Each rotor drive of a toy quadcopter sits in a round pod whose top must be closed against dust and fingers; with four pods a craft, that makes 800,000 caps a year. Taking the rotor axis and the pod's rim as datum, the rim is 21.5 mm inside and 23.4 mm outside, with a notch 2.1 mm wide and 0.85 mm deep on the side away from the motor; a 20.5 mm gear turns 1.3 mm below the rim, and its 5.3 mm stem rises through the middle at up to 7,100 rpm. Toward the motor the rim opens into a round bay about the pinion, 5.8 mm inside and 8.1 mm outside, whose wall ends level with the rim. The motor's 4.6 mm pinion, 11.8 mm from the axis, stands 0.4 mm above the rim, and the propeller passes 7.7 mm above it.

A flat lid would touch the pinion, which rises 0.4 mm above the rim. The cap therefore has a hump from the pinion to the stem, 3.1 mm high outside and 2.1 mm inside. That leaves 1.7 mm over the pinion and 4.6 mm below the propeller.

A 21.4 mm spigot centres the cap in the rim. It is only 0.8 mm deep, so it stays 0.5 mm above the gear. The hump must lie over the pinion, so a 2 mm key in the rim's notch allows one position only. The 5.7 mm hole clears the turning stem by 0.2 mm all round.

It is moulded in ABS with a 1 mm wall, like a shallow cup that leaves the tool straight. It carries no load, so glue on the rim holds it and saves screws.

CAD program (CadQuery, mm):

```python
"""Gear cap. The rotor axis stands at x = 38.5, y = 0, and the pod's rim lies at z = 35.3; the motor is toward -x."""

import math
import cadquery as cq

DRAFT = 1.0
ARM_LENGTH = 38.5
SHOULDER_FLOOR = 25.1
END_PLAY = 0.1
ARM_WALL = 1.1
ARM_BOTTOM = SHOULDER_FLOOR + END_PLAY
POD_D = 23.8
POD_TOP = 35.3
DECK = 29.8
HOOD_D = 8.3
HOOD_TOP = 38.4
CAP_WALL = 1
CAP_SPIGOT, CAP_KEY, CAP_HOLE = 0.8, 2, 5.7
MODULE = 0.4
PINION_TEETH = 9
GEAR_TEETH = 50
MESH = MODULE * (PINION_TEETH + GEAR_TEETH) / 2
MOTOR_X = ARM_LENGTH - MESH


def lean(height, draft=DRAFT):
    return abs(height) * math.tan(math.radians(draft))


def turned(profile, at=(0, 0)):
    """A profile of (radius, z) revolved about an upright axis."""
    return cq.Workplane("XZ", origin=(*at, 0)).polyline(profile).close().revolve(360, (0, 0, 0), (0, 1, 0))


POD_AT = (ARM_LENGTH, 0)


def hood(wall=0.0):
    """The cap's hump, from the pinion to the rotor's stem."""
    width = HOOD_D - 2 * lean(POD_TOP - DECK) - 2 * wall
    hump = (
        cq.Workplane("XY", origin=((MOTOR_X + ARM_LENGTH) / 2, 0, POD_TOP - wall))
        .slot2D(MESH + width, width)
        .extrude(HOOD_TOP - POD_TOP, taper=2)
    )
    if not wall:
        hump = hump.faces(">Z").edges().fillet(0.7)
    return hump


r, low = POD_D / 2 - lean(POD_TOP - ARM_BOTTOM), POD_TOP - CAP_SPIGOT
spigot = POD_D / 2 - ARM_WALL - 0.1
cap = turned(
    [(0, POD_TOP), (r, POD_TOP), (r - 0.05, POD_TOP + 0.4), (r - 0.9, POD_TOP + CAP_WALL), (0, POD_TOP + CAP_WALL)],
    POD_AT,
).union(hood())

# A spigot centres it in the pod's rim, and a key clocks it
cap = cap.union(
    turned(
        [(spigot - CAP_WALL, POD_TOP), (spigot, POD_TOP), (spigot, low + 0.3), (spigot - 0.25, low), (spigot - CAP_WALL, low)],
        POD_AT,
    )
)
key = cq.Workplane("XY", origin=(ARM_LENGTH + spigot - 0.5, 0, low)).box(
    r - 0.1 - (spigot - 0.5), CAP_KEY, CAP_SPIGOT, centered=(False, True, False)
)
cap = cap.union(key)

stem_hole = cq.Workplane("XY", origin=(*POD_AT, POD_TOP)).circle(CAP_HOLE / 2).extrude(HOOD_TOP - POD_TOP)
cap = cap.cut(hood(CAP_WALL)).cut(stem_hole)

result = cap
```
